Needed: the first gear of a small reducer, on the motor's own shaft, 100,000 a year.

The shaft is hardened, 2.02 mm across, and ends 4.6 mm above the motor's face (z = 0). The motor's boss reaches z = 2.5. Another wheel, which reaches to 2 mm from the shaft's axis, has its near face at z = 5.05, and the rotor floats by 0.25 mm in all; touch neither.

The mating wheel has 22 teeth, module 0.38, 20°, shift -0.35. Its axis is 6.46 mm away and its teeth lie between z = 3.3 and 4.3. A housing with a 6.7 mm bore is later slipped over the gear.

Torque is 4 mN m in use and 19 mN m stalled, both ways, at 6,000 rpm in grease. The gear must never slip on the shaft.

A centre distance of 6.46 mm at module 0.38 leaves 12 teeth. A shift of +0.35 matches the wheel's and keeps the roots thick. Over its teeth the gear is 5.6 mm, so the housing passes.

It is 1.8 mm wide and sits flush with the shaft's end, from z = 2.8 to 4.6. That covers the wheel's full width, with 0.3 mm to the boss and 0.45 mm to the wheel above, both more than the rotor's float.

The bore is 2 mm, so the fit is 0.02 mm tight. On this diameter that is 1%, more than steel stretches elastically. So I mould it from 42CrMo4 powder, sinter it and leave it soft: it yields round the shaft where a hard gear might crack. The teeth can afford it: 8.3 N at a stall gives about 73 MPa at the root. A 0.15 mm chamfer starts the press.

The part in CadQuery (millimetres):

```python
"""Motor pinion.

Drawn the other way up from the brief: z = 0 is the end that sits flush with the shaft's end, and +z points toward the motor.
The chamfered end, at z = 1.8, goes onto the shaft first and lies 2.8 above the motor's face.
"""

from math import acos, cos, degrees, hypot, pi, radians, sin, sqrt, tan
import cadquery as cq

SMALL_LEAD = 0.15
MODULE, PRESSURE_ANGLE, SHIFT, BACKLASH = 0.38, 20, 0.35, 0.03
MOTOR_TEETH = 12
MOTOR_PINION_W = 1.8
ROTOR_SHAFT_D = 2


def polar(radius, angle):
    return radius * cos(radians(angle)), radius * sin(radians(angle))


def gear_outline(teeth, shift):
    """Involute spur teeth, one of them on +x."""
    alpha = radians(PRESSURE_ANGLE)
    pitch = MODULE * teeth / 2
    base, tip, root = pitch * cos(alpha), pitch + MODULE * (1 + shift), pitch - MODULE * (1.25 - shift)
    half = (MODULE * (pi / 2 + 2 * shift * tan(alpha)) - BACKLASH) / 2 / pitch + tan(alpha) - alpha
    rolls = [sqrt(((tip / base) ** 2 - 1) * k / 4) for k in range(5)]
    flank = [(base * hypot(1, roll), degrees(half - roll + acos(1 / hypot(1, roll)))) for roll in rolls]
    foot = flank[0][1] + 90 / teeth / 6
    outline = cq.Workplane("XY").moveTo(*polar(root, -foot))
    for tooth in range(teeth):
        middle = 360 * tooth / teeth
        rise, fall = [[polar(r, middle + side * angle) for r, angle in flank] for side in (-1, 1)]
        outline = (
            outline.lineTo(*rise[0])
            .threePointArc(rise[1], rise[2])
            .threePointArc(rise[3], rise[4])
            .threePointArc(polar(tip, middle), fall[4])
            .threePointArc(fall[3], fall[2])
            .threePointArc(fall[1], fall[0])
            .lineTo(*polar(root, middle + foot))
            .threePointArc(polar(root, middle + 180 / teeth), polar(root, middle + 360 / teeth - foot))
        )
    return outline.close()


result = (
    gear_outline(MOTOR_TEETH, SHIFT)
    .extrude(MOTOR_PINION_W)
    .faces(">Z")
    .workplane(origin=(0, 0, 0))
    .cskHole(ROTOR_SHAFT_D, ROTOR_SHAFT_D + 2 * SMALL_LEAD, 90)
)
```
